The fingers of a robot hand need a soft end that grips tools and small parts; 480 a year. It is a wear part, replaced together with the hard core it sits on.

Heights are from the last joint's axis. The printed nylon core is about 14.5 mm wide and 12 deep up to 9.5 mm. Its back lies about 2.3 mm under the finger's outside, and is open for the joint, 12 to 13 mm wide, up to 7.4. At 9.5 the core steps in by 2.8 mm in front, and from there it narrows, seen from the side, to a rounded ridge that ends at 17.6, still full width. Two 2 mm holes go through it from back to front, 3.8 mm either side of centre at height 14.2. In front and at the sides the pad must be flush with the core at 9.5; behind, it covers the core and its opening down to 1 mm. The finger may be up to 25 mm long from the joint.

It presses with 10 N for a moment, centred about 17 mm up, and must not peel when dragged sideways. Dry lab, bare tools.

Silicone grips and gives, but little sticks to it, so I don't rely on a bond where it grips. The pad is moulded over the core: it wraps the ridge from back to front, and silicone fills both 2 mm holes. The two plugs tie the front to the back, and a sideways drag on the front can't peel it. Behind, the pad runs down to 1 mm as a skirt about 2.3 mm thick. The plugs alone would leave the skirt's lower edge loose, 12 mm below them, where a drag across the back could lift it. So the core's back is primed before the pad is cast, right down to 1 mm on both sides of the joint's opening, with the primer that the silicone's maker names for nylon. The pad then can't be taken off the core, which costs nothing, as the two are replaced together.

In front and at the sides, the outside runs on from the core at 9.5 mm and tapers to a round end at 22.5, which leaves about 4.9 mm of silicone over the ridge and more than 3 mm in front, where it touches.

A patch 6 wide and 7 high, from 11 to 18 mm, stands 0.25 proud on the front so that contact starts there. Were the whole 10 N on its 40 mm², the pressure would be 0.25 MPa, easy for silicone. Cast in a simple mould round the core, with a plug that keeps silicone out of the joint's opening, it needs no hard tooling.

CAD program (CadQuery, mm):

```python
"""Tip pad: silicone, cast over the core. The core's back is primed first, which holds the skirt's lower edge."""

import cadquery as cq

TIP_L = 22.5
FINGER_TIP = ((-8.3, -2), (-8, 9), (-6.8, 18), (-2, TIP_L), (3.4, 19), (6.2, 11), (6.7, -2)), ((8.1, -3), (7.3, 9), (6, 24))  # side view, and half of the back view
TIP_START, PAD_END, TOUCH_Z, TOUCH_W, TOUCH_RISE = 1, 9.5, (11, 18), 6, 0.25  # where a tip begins; where its soft pad ends in front; its raised patch
PAD_KEY_D, PAD_KEYS = 2, [(-3.8, 14.2), (3.8, 14.2)]  # holes through the core, which the pad fills


def tip_skin(side_view, back_view):
    low, middle, high = back_view
    back = (
        cq.Workplane("XZ")
        .moveTo(*low)
        .threePointArc(middle, high)
        .lineTo(-high[0], high[1])
        .threePointArc((-middle[0], middle[1]), (-low[0], low[1]))
        .close()
        .extrude(12, both=True)
    )
    return (
        cq.Workplane("YZ")
        .spline(side_view, tangents=[(0, 1), (0, -1)])
        .close()
        .extrude(9, both=True)
        .intersect(back)
        .edges()
        .filter(lambda e: e.Length() > 30)
        .fillet(2.1)
        .intersect(
            cq.Workplane("XY", origin=(0, 0, TIP_START)).rect(24, 24).extrude(30 - TIP_START)
        )
    )


def core_outline():
    """Side view of the tip's black core, over which the pad wraps."""
    return (
        cq.Workplane("YZ")
        .spline([(-5.6, PAD_END), (-4.6, 15), (-2, 17.6), (1.3, 15), (3.5, PAD_END)])
        .lineTo(9, PAD_END)
        .lineTo(9, 0)
        .lineTo(-5.9, 0)
        .lineTo(-5.9, 4)
        .close()
    )


skin = tip_skin(*FINGER_TIP)

touch = (
    cq.Workplane("XZ", origin=(0, 10, sum(TOUCH_Z) / 2))
    .rect(TOUCH_W, TOUCH_Z[1] - TOUCH_Z[0])
    .extrude(8)
    .edges("|Y")
    .fillet(1.5)
    .intersect(skin.translate((0, TOUCH_RISE, 0)))
)

keys = (
    cq.Workplane("XZ")
    .pushPoints(PAD_KEYS)
    .circle(PAD_KEY_D / 2)
    .extrude(9, both=True)
)
room = core_outline().extrude(12, both=True).cut(keys)

result = skin.union(touch).cut(room)
```
